An X-ray detector travels under a patient table on a horizontal plate, and the front half of the space beneath that plate needs a floor. Measure back from the housing's front edge and down from the plate's underside. A drive-nut bracket hangs from 221 to 309 mm back and reaches 60 mm down. A fixed steel beam, past which the housing slides, has its front face at 325 mm. The front cover's lower edge is 36 mm down. Side plates stand 574 mm apart, inside to inside. The floor carries only its own weight and an occasional hand, but fingers must not get between it and the fixed beam. Patients see it and staff wipe it. One goes into each of 150 tables a year.

One sheet can follow all of these neighbours, so the pan is 2 mm aluminium 5052, laser-cut and bent three times. The alloy takes inside radii of 3 to 6 mm and adds little to the moving mass.

From the front it runs level at 36 mm down, flush with the front cover. It slopes to 65 mm only where the nut bracket needs the depth; the inner face then clears the bracket by 3 mm. At 321 mm back it turns straight up and ends 2 mm under the plate.

That upright wall is the guard. It passes the fixed beam with a 4 mm gap, too close for a finger. The pan is 574 mm wide and is welded to the side plates along its profile, which also stiffens it, so it needs no ribs or screws of its own.

CAD program (FreeCAD, mm):

```python
"""Detector pan.

x runs along the table, y to the rear and z up, from the floor under the tabletop's middle.
The housing's front edge lies at y = -405, and the plate's underside at z = 835.
"""

import math
import FreeCAD as App
import Part
from FreeCAD import Vector

X = Vector(1, 0, 0)
SHEET = 2
CARRIER_Y = (-80, 10)
CARRIER_GAP = 4
HOUSING_X = 289
HOUSING_Y = (-405, 277)
DETECTOR_PLATE_Z = (835, 845)


def both(half):
    return (-half, half)


def folded(span, path, thickness=SHEET):
    """Bent sheet: one face follows the path, and the metal lies to its left."""
    points = [Vector(span[0], c[0], c[1]) for c in path]
    ways = [(q - p).normalize() for p, q in zip(points, points[1:])]

    near = [(points[0],)]
    far = [(points[0] + X.cross(ways[0]) * thickness,)]
    for p, before, after, corner in zip(points[1:], ways, ways[1:], path[1:]):
        radius = corner[2]
        half = before.getAngle(after) / 2
        reach = radius * math.tan(half)
        middle = p + (after - before).normalize() * (radius * (1 / math.cos(half) - 1))
        bend = (p - before * reach, middle, p + after * reach)
        near.append(bend)
        # Both faces of a bend share its axis
        directions = (before, (before + after).normalize(), after)
        far.append(tuple(q + X.cross(d) * thickness for q, d in zip(bend, directions)))
    near.append((points[-1],))
    far.append((points[-1] + X.cross(ways[-1]) * thickness,))

    bends = near + [bend[::-1] for bend in reversed(far)]
    edges = []
    for bend, following in zip(bends, bends[1:] + bends[:1]):
        if len(bend) == 3:
            edges.append(Part.Arc(*bend).toShape())
        edges.append(Part.LineSegment(bend[-1], following[0]).toShape())
    return Part.Face(Part.Wire(edges)).extrude(X * (span[1] - span[0]))


PAN_Z = 770
TUNNEL_Y = (CARRIER_Y[0] - CARRIER_GAP, CARRIER_Y[1] + CARRIER_GAP)
TUNNEL_TOP_Z = DETECTOR_PLATE_Z[0] - 2
PAN_PATH = [(HOUSING_Y[0], 799), (-290, 799, 6), (-225, PAN_Z, 6), (TUNNEL_Y[0], PAN_Z, 5), (TUNNEL_Y[0], TUNNEL_TOP_Z)]

result = folded(both(HOUSING_X - SHEET), PAN_PATH)
Part.show(result)
```
